All cables enter our robot at the back of its cast base. Please design the plate that closes the opening there and carries the connectors. Yearly need: 1,500.

Measure from the middle of the opening, up and left as seen from outside. The opening is 248 mm square in a flat face about 300 square, with eight M6 threads on a grid of 136 (none in the middle).

- Power socket at (−26, 84): its body, 93 high and 43 wide, comes through from inside; its flange, 124 × 56, stays behind, with M4 threads at ±55 up and ±16 across. It stays wired to the cable set during fitting.
- Data socket, M25 × 1.5 male, at (58, 106).
- Two spare hose fittings, M20 × 1.5 male, at (108, 104) and (108, 66).
- Earth stud, M8, at (−112, 104).

People will pull on plugged-in cables, and floors get wet.

This is a flat plate with holes, so it is laser-cut from 4 mm mild steel, then drilled, tapped and powder-coated. Four millimetres gives the M8 earth stud about three turns of thread and the M25 socket nearly as many, so neither the data socket nor the hose fittings need nuts inside the base.

The plate is 296 mm square. That overlaps the opening by 24 mm on each side and takes the eight screws at ±136.

The power socket can't be unwired, so the plate is pushed over it. Its window is 94 × 44 mm, half a millimetre clear all round the body, and smaller than the 124 × 56 flange that seals behind it. Four 4.5 mm holes take its screws from outside.

The connectors keep to the left half. At least 14 mm of sheet stays between the power socket's screw holes and the data thread, so a pull on one plug doesn't bend a thin strip.

The model, in OpenSCAD:

```openscad
// Connector panel.

$fn = 96;

CLEARANCE_M4 = 4.5;  // ISO 273
CLEARANCE_M6 = 6.6;
PANEL = [296, 296, 4];
PANEL_CORNER = 8;
PANEL_SCREWS = [for (u = [-136, 0, 136], v = [-136, 0, 136]) if (u != 0 || v != 0) [u, v]];

// on the panel: up, left
MOTOR_SOCKET = [-26, 84];
DATA_SOCKET = [58, 106];
EARTH_STUD = [-112, 104];
AIR_PORTS = [[108, 104], [108, 66]];

SOCKET_BODY = [93, 43, 5];  // width, height, corner radius
SOCKET_GAP = 0.5;
SOCKET_HOLES = [for (u = [-55, 55], v = [-16, 16]) [u, v]];
SOCKET_SCREWS = [for (p = SOCKET_HOLES) MOTOR_SOCKET + p];

DATA_THREAD = 25;
AIR_THREAD = 20;
EARTH_THREAD = 8;

eps = 0.01;

module oblong(width, height, r) {
    offset(r = r)
        square([width - 2 * r, height - 2 * r], center = true);
}

module holes(d, points) {
    for (p = points)
        translate([p[0], p[1], -eps])
            cylinder(d = d, h = PANEL[2] + 2 * eps);
}

module panel_window() {
    translate([MOTOR_SOCKET[0], MOTOR_SOCKET[1], -eps])
        linear_extrude(PANEL[2] + 2 * eps)
            oblong(SOCKET_BODY[0] + 2 * SOCKET_GAP,
                   SOCKET_BODY[1] + 2 * SOCKET_GAP,
                   SOCKET_BODY[2] + SOCKET_GAP);
}

module panel() {
    difference() {
        linear_extrude(PANEL[2])
            oblong(PANEL[0], PANEL[1], PANEL_CORNER);

        holes(CLEARANCE_M6, PANEL_SCREWS);
        holes(CLEARANCE_M4, SOCKET_SCREWS);
        panel_window();

        holes(DATA_THREAD, [DATA_SOCKET]);  // data socket
        holes(AIR_THREAD, AIR_PORTS);       // spare ports
        holes(EARTH_THREAD, [EARTH_STUD]);  // earth stud
    }
}

panel();
```
